A centrifuge rotor made for 1.5 ml tubes must also take 0.5 ml tubes. A loose adapter in each place makes up the difference.

- Rotor hole: 11.0 mm in diameter, sloping at 45 degrees, made for a tube of 10.8 mm that hangs by a 13 mm rim.
- The 0.5 ml tube needs a hole of 8.1 mm. It hangs by its own rim, and its tip sticks out below.
- A filled tube weighs about 1.2 g. At 5,000 rpm, with its centre 30 mm from the axis, it pulls outward with about 9.9 N, equally along the hole's slope and across it: 7 N each way.
- The user drops it in and lifts it out by hand, and wipes it with 70% ethanol.
- Eight go with each unit: 160,000 a year.

With 160,000 a year, a simple moulding in polypropylene keeps each adapter cheap, and ethanol doesn't harm it.

The outside copies the tube that the rotor expects: 10.8 mm under a 13 mm rim. The rim is 1.2 mm thick. The 7 N along the hole shears it over π x 10.8 x 1.2 = 41 mm², which is 0.2 MPa, so it could be thinner as far as strength goes.

The bore is 8.1 mm and has a 0.5 mm lead-in at the rim, so the small tube finds it. The sleeve is 14 mm long and open at the end for the tube's tip. It backs the tube along its side, where the other 7 N presses.

Outside and bore both have 0.6 degrees of draft away from the rim. The wall goes from 1.35 mm under the rim to about 1.05 mm at the end, and the mould simply opens and shuts.

CAD program (FreeCAD, mm):

```python
"""Wide adapter, drawn upside down: the rim's upper face in use lies on z = 0, and z runs towards the tube's tip."""

import math
import FreeCAD as App
import Part
from FreeCAD import Vector


def tan(angle):
    return math.tan(math.radians(angle))


DRAFT = 0.6
LEAD_IN = 0.5
ADAPTER_D, ADAPTER_RIM, ADAPTER_RIM_T, ADAPTER_L, ADAPTER_HOLE = 10.8, 13, 1.2, 14, 8.1  # outside as a 1.5 ml tube


def turned(*profile):
    """A solid of revolution about z from (radius, z) corners; a third number rounds its corner."""
    points = [Vector(corner[0], 0, corner[1]) for corner in profile]
    section = Part.Face(Part.makePolygon(points + points[:1]))
    body = section.revolve(Vector(0, 0, 0), Vector(0, 0, 1), 360)
    for r, z, radius in (corner for corner in profile if len(corner) == 3):
        edges = [e for e in body.Edges
                 if abs(e.CenterOfMass.z - z) < 1e-3 and abs(e.Length - 2 * math.pi * r) < 1e-3]
        body = body.makeFillet(radius, edges)
    return body


hole = ADAPTER_HOLE

lean = ADAPTER_L * tan(DRAFT)
sleeve = turned((hole / 2 + LEAD_IN * tan(30), 0), (ADAPTER_RIM / 2, 0), (ADAPTER_RIM / 2, ADAPTER_RIM_T), (ADAPTER_D / 2, ADAPTER_RIM_T),
                (ADAPTER_D / 2 - lean, ADAPTER_L, 0.5), (hole / 2 + lean, ADAPTER_L), (hole / 2, LEAD_IN))

result = sleeve
Part.show(result)
```
